- Spaces one row of ten steel rollers in a crossed-roller guide, and holds them while the row is fed in from one end.
- Datum: the row's centre line.
- Rollers 4 mm in diameter and 3.8 long, with 0.2 mm chamfers, each turned 90 degrees to the next, axes at 45 degrees to the gap between the raceways.
- Two facing 90 degree grooves enclose a 4 x 4 mm square on the centre line. Between their faces runs a gap 1.0 wide, free for 5 above and below.
- At one end of travel only 55 mm of length is left between the end stops, and the row needs some room to creep.
- Moves 10 mm at up to 250 mm/s, in grease.
- 6,000 a year.

Loose spacers would be hard to feed in, so all of them are moulded as one piece on two straps. Acetal slides well on steel and bends enough for the rollers to snap in.

The pitch is 5.1 mm: a 4.2 mm pocket and 0.9 mm of plastic. Eleven spacers and ten pockets come to 51.9 mm, which leaves 3.1 mm of the 55 for creep. The spacers are 3.4 mm square and stay 0.3 mm clear of the raceways.

The straps are 0.8 mm thick and run in the 1 mm gap, reaching 4.6 mm above and below the centre. Each pocket narrows to a 3.5 mm mouth, so a lip of 0.25 mm holds the roller at each end: 0.05 mm of it stands over the flat face, the rest over the chamfer. Alternate pockets lie crosswise: the mould halves form one set, two slides the other.

CAD program (CadQuery, mm):

```python
"""Spacer chain. A row's spacers along z, moulded on two straps that run in the gap between the raceways and reach over the rollers' end faces.
Drawn turned 45 degrees about z from its place in the guide: the rollers' axes lie along x and y, the straps midway between."""

import cadquery as cq

ROLLER_L = 3.8
ROLLERS = 10
ROLLER_PITCH = 5.1
SPACER_W, POCKET_D, STRAP_T, STRAP_W = 3.4, 4.2, 0.8, 9.2
POCKET_L, POCKET_MOUTH, POCKET_R = ROLLER_L + 0.2, 3.5, 0.2  # a roller snaps in past a lip of the strap at each end
CHAIN_L = (ROLLERS + 1) * ROLLER_PITCH - POCKET_D
ROLLER_AT = [(k - (ROLLERS - 1) / 2) * ROLLER_PITCH for k in range(ROLLERS)]


def roller_pockets(first, d, length):
    """A cylinder in every second pocket of a spacer chain: along x from the first, along y from the second."""
    return (
        cq.Workplane("XZ" if first else "YZ")
        .workplane(offset=-length / 2)
        .pushPoints([(0, z) for z in ROLLER_AT[first::2]])
        .circle(d / 2)
        .extrude(length)
        .edges("%CIRCLE")
        .fillet(POCKET_R)
    )


tip, side = STRAP_W / 2, STRAP_T / 2
straps = (
    cq.Workplane("XY")
    .workplane(offset=-CHAIN_L / 2)
    .polyline([(tip, 0), (tip - side, side), (side - tip, side), (-tip, 0), (side - tip, -side), (tip - side, -side)])
    .close()
    .extrude(CHAIN_L)
    .rotate((0, 0, 0), (0, 0, 1), 45)
)
chain = cq.Workplane("XY").box(SPACER_W, SPACER_W, CHAIN_L).union(straps)
for first in (0, 1):
    chain = chain.cut(roller_pockets(first, POCKET_D, POCKET_L))
    chain = chain.cut(roller_pockets(first, POCKET_MOUTH, STRAP_W))

result = chain
```
